Each side of a sack truck's frame has a vertical upright, 30 mm in diameter, and behind it an 18 mm leg that slopes 11.2 degrees from the vertical, moving away from the upright towards the floor. This piece ties the two together where their axes are 124 mm apart, measured level, so that they bend as one over kerbs; allow 120 N along it, a tenth of the leg's thrust. It gets wet and muddy, and 40,000 are needed a year.

At 120 N almost any section is strong enough, so the joints decide the shape. A round end would need a saddle cut at each tube. I use 18 x 1.2 mm S355 tube with both ends pressed flat, 2.4 mm thick and 27.6 mm high. Set on edge, each flat meets its neighbour along a line that a fillet weld can follow on both sides.

The piece is 99.8 mm long on its axis, which leaves 0.1 mm of play for fitting. The end at the upright is square. The other is pressed 4 mm longer and then milled to the leg's 11.2 degrees, so the gap stays small over the whole height.

Pressing closes the tube. A single hole at mid-length, on the underside, would let gas out in welding but wouldn't drain the piece: inside, the lower edge drops 4.8 mm from the round middle to each flat, so water would stand that deep at both ends. I therefore put two 3 mm holes in the lower edge, each centred 5 mm from a flat, which is 13 and 87 mm from the square end. They let the gas out too, and at most 0.8 mm of water stays beside a flat.

The part in CadQuery (millimetres):

```python
"""Spacer. z runs from the square end at the upright to the leg, and +x points down once it is fitted. The leg is one side of a hoop."""

import cadquery as cq
from math import atan2, cos, degrees, hypot, pi, radians, sin, tan

WALL = 1.2
UPRIGHT_D = 30
UPRIGHT_X = 180
TUBE_D, BOW_R = 18, 50  # diameter of this tube and of the leg; bend radius of the hoop
FLAT_L = 8
RUN_OUT = 1.2 * TUBE_D
HOOP_HALF, HOOP_Y, HOOP_Z, HOOP_TOE_IN = 160.1, 4, 854, 1.2
SPACER_Z, SPACER_TRIM, SPACER_PLAY = 268, 4, 0.1
VENT_D = 3
SPACER_VENT = 5  # from each flat to the centre of the hole beside it
AXLE_Y = 148
TYRE_R = 127
AXLE_Z = TYRE_R
HOOP_LEAN = degrees(atan2(AXLE_Y - HOOP_Y, HOOP_Z - AXLE_Z))
HOOP_CORNER_X = HOOP_HALF + BOW_R * tan(radians(HOOP_TOE_IN))
SPACER_DROP = (HOOP_Z - SPACER_Z) / cos(radians(HOOP_LEAN))
SPACER_DX = UPRIGHT_X - HOOP_CORNER_X + SPACER_DROP * tan(radians(HOOP_TOE_IN))
SPACER_DY = HOOP_Y + SPACER_DROP * sin(radians(HOOP_LEAN))
SPACER_L = hypot(SPACER_DX, SPACER_DY) - UPRIGHT_D / 2 - TUBE_D / 2 / cos(radians(HOOP_LEAN)) - SPACER_PLAY


def tube(d, wall, length):
    return cq.Workplane("XY").circle(d / 2).circle(d / 2 - wall).extrude(length)


def oval(width, thick, z):
    """A section of a tube that is being pressed flat: two sides and two round edges."""
    x, r = max(width - thick, 0.5) / 2, thick / 2
    if width > thick:
        return (
            cq.Workplane("XY", origin=(0, 0, z))
            .moveTo(-x, r)
            .lineTo(x, r)
            .threePointArc((width / 2, 0), (x, -r))
            .lineTo(-x, -r)
            .threePointArc((-width / 2, 0), (-x, r))
            .close()
            .val()
        )
    # the round section is one full circle, with its seam just beside the y axis
    y = (r * r - x * x) ** 0.5
    return cq.Workplane(cq.Plane((0, 0, z), (-x, -y, 0), (0, 0, -1))).circle(r).val()


def pressed_end(length, wall=WALL):
    """A tube's end pressed flat across y, from its tip at z = 0 to where it is round again."""
    bore, width, thick = TUBE_D - 2 * wall, pi * (TUBE_D - wall) / 2 + wall, 2 * wall
    outside = cq.Solid.makeLoft([oval(width, thick, length), oval(TUBE_D, TUBE_D, length + RUN_OUT)])
    inside = cq.Solid.makeLoft([oval(width - thick, 0.1, length), oval(bore, bore, length + RUN_OUT)])
    return cq.Workplane("XY").slot2D(width, thick).extrude(length).union(outside).cut(inside)


def flattened_bar(length, foot, top, wall=WALL):
    """A straight tube along z, with flats of these lengths at its ends; 0 leaves the foot round."""
    start = foot + RUN_OUT if foot else 0
    bar = tube(TUBE_D, wall, length - start - top - RUN_OUT).translate((0, 0, start))
    bar = bar.union(pressed_end(top, wall).rotate((0, 0, 0), (1, 0, 0), 180).translate((0, 0, length)))
    if foot:
        bar = bar.union(pressed_end(foot, wall))
    return bar


# the end at the leg is trimmed to the leg's lean
trim = (
    cq.Workplane("XY")
    .box(2 * TUBE_D, 2 * TUBE_D, TUBE_D, centered=(True, True, False))
    .rotate((0, 0, 0), (0, 1, 0), -HOOP_LEAN)
    .translate((0, 0, SPACER_L))
)

# a hole through the lower edge beside each flat, where water would stand; both also vent the tube in welding
vent_zs = (FLAT_L + SPACER_VENT, SPACER_L - FLAT_L - SPACER_VENT)
vents = cq.Workplane("YZ").pushPoints([(0, z) for z in vent_zs]).circle(VENT_D / 2).extrude(TUBE_D)

result = flattened_bar(SPACER_L + SPACER_TRIM, FLAT_L, FLAT_L + SPACER_TRIM).cut(trim).cut(vents)
```
